Between a console's closed left bay and its open centre stands this divider, 2,000 a year. Heights count from its lower end, depths from the cabinet's front.

- It fills 580 between floor and top, back to depth 460.
- The shut door's inner face is at depth 21, with 2 mm bumpers behind it. The door reaches 18 past the bay's opening and must hide the divider's edge, which gets 2 mm band.
- Dowels, 8 mm, enter both ends by 19 at depths 64 and 384. 5 mm screws enter 25 from below at 96 and 352. Bolts for 15 x 13.5 cams hang 34 down at the same depths, 9 from the closed bay's face.
- 4 mm backs: front face at 426 on the closed side, 442 on the open side, each 5.6 into the divider.
- Shelf pins, 5 x 8: open side at depths 96 and 410, heights 171.3 and 370.7; closed side at 77 and 394, height 271, adjustable by 60 each way.

It carries 1,000 N. No cams may show in the open bay.

The door hides 18 mm, so the divider is 18 mm MDF. Load is no issue: 1,000 N on 435 x 18 mm is 0.13 N/mm². The difficulty is fitting hardware into both faces of a thin panel.

- Cams go in from the closed bay. Their 13.5 mm bores leave 4.5 mm, so none breaks through into the open bay.
- Pin holes are 9 mm deep from each face, and two opposite each other would meet. None do: their heights differ by 35 mm or more, and their columns lie 19 mm apart at the front and 16 mm at the rear.
- The two back grooves, each 6 mm deep, are 11.5 mm apart in depth, so 12 mm of board remains behind each.

The closed side has five pin heights at 32 mm pitch, which gives 64 mm each way. The board starts at depth 25, and its band brings the edge to 23, where the bumpers sit. It is routed and bored from both faces, and the end holes are drilled on a jig.

The model, in CadQuery:

```python
"""Left divider."""

import cadquery as cq

DEPTH = 460
HEIGHT = 780
THICK, BOARD = 25, 18  # top, bottom and sides; dividers, shelves and doors: the nearest stock sheets
BAND_T = 2  # oak-print ABS edge band
FOOT_H = 10
LEG_H = 140
BACK_INSET = 18
BACK_STAGGER = 16  # the bay backs stand further in, so that a divider's two grooves don't lie opposite
GROOVE_W = 4.5
GROOVE_DEEP = 6
BAY_SHELF_SETBACK = 45  # clear of the open door's edge
DOOR_SETBACK = 3
BUMPER_H = 2
PITCH = 32
FIXING_YS = (3 * PITCH, 11 * PITCH)  # cams and carcass screws, from the front
DOWEL_D = 8
DOWEL_L = 30
DOWEL_IN_FACE = 11
CAM_D, CAM_H, CAM_REACH, CAM_AXIS = 15, 13.5, 34, 9  # 15 mm cam, 34 mm bolt
BOLT_BORE = 8
SCREW_L = 50
SCREW_PILOT = 3.5
PIN_D, PIN_L, PIN_DROP, PIN_ROWS = 5, 8, 10, 5  # 5 mm shelf support; rows in the closed bays
SUPPORT_SETBACK = 96  # of the centre shelves' front supports
END_ROOM = 1  # a blind hole is this much deeper than what goes into it
BASE_Z = FOOT_H + LEG_H
DECK_Z, TOP_Z = BASE_Z + THICK, HEIGHT - THICK
INNER_H = TOP_Z - DECK_Z
DOOR_Y = DOOR_SETBACK + BOARD
DIVIDER_Y = DOOR_Y + BUMPER_H
BACK_Y = DEPTH - BACK_INSET
BAY_BACK_Y = BACK_Y - BACK_STAGGER
OPENING_H = (INNER_H - 2 * BOARD) / 3
OPEN_SHELF_ZS = (OPENING_H, 2 * OPENING_H + BOARD)  # undersides, above the deck
BAY_SHELF_Z = (INNER_H - BOARD) / 2
OPEN_PIN_YS, BAY_PIN_YS = (SUPPORT_SETBACK, BACK_Y - PITCH), (BAY_SHELF_SETBACK + PITCH, BAY_BACK_Y - PITCH)
DOWEL_YS = (FIXING_YS[0] - PITCH, FIXING_YS[1] + PITCH)


def bore(plane, origin, points, diameter, depth):
    return cq.Workplane(plane, origin=origin).pushPoints(points).circle(diameter / 2).extrude(depth)


def block(xs, ys, zs):
    middle = (sum(xs) / 2, sum(ys) / 2, sum(zs) / 2)
    return cq.Workplane("XY", origin=middle).box(*[abs(b - a) for a, b in (xs, ys, zs)])


def upright(thickness, front, way):
    """What sides and dividers share. The face toward the closed bay lies at x = 0 and looks along way."""
    middle = -way * thickness / 2
    rows = [BAY_SHELF_Z - PIN_DROP + (k - PIN_ROWS // 2) * PITCH for k in range(PIN_ROWS)]
    fixings = [(0, y) for y in FIXING_YS]
    dowels = [(0, y) for y in DOWEL_YS]
    dowel_depth = DOWEL_L - DOWEL_IN_FACE + END_ROOM
    bottom, top = (middle, 0, 0), (middle, 0, INNER_H)
    face = (0, 0, 0)
    return (
        block((0, -way * thickness), (front + BAND_T, DEPTH), (0, INNER_H))
        .cut(block((0, -way * GROOVE_DEEP), (BAY_BACK_Y, BAY_BACK_Y + GROOVE_W), (0, INNER_H)))
        .cut(bore("YZ", face, [(y, INNER_H - CAM_REACH) for y in FIXING_YS], CAM_D, -way * CAM_H))
        .cut(bore("XY", (-way * CAM_AXIS, 0, INNER_H), fixings, BOLT_BORE, -CAM_REACH))
        .cut(bore("XY", bottom, dowels, DOWEL_D, dowel_depth))
        .cut(bore("XY", top, dowels, DOWEL_D, -dowel_depth))
        .cut(bore("XY", bottom, fixings, SCREW_PILOT, SCREW_L - THICK + 3 * END_ROOM))
        .cut(bore("YZ", face, [(y, z) for y in BAY_PIN_YS for z in rows], PIN_D, -way * (PIN_L + END_ROOM)))
    )


hand = -1

open_face = -hand * BOARD
open_pins = [(y, z - PIN_DROP) for y in OPEN_PIN_YS for z in OPEN_SHELF_ZS]
divider = (
    upright(BOARD, DIVIDER_Y, hand)
    .cut(block((open_face, open_face + hand * GROOVE_DEEP), (BACK_Y, BACK_Y + GROOVE_W), (0, INNER_H)))
    .cut(bore("YZ", (open_face, 0, 0), open_pins, PIN_D, hand * (PIN_L + END_ROOM)))
)

result = divider
```
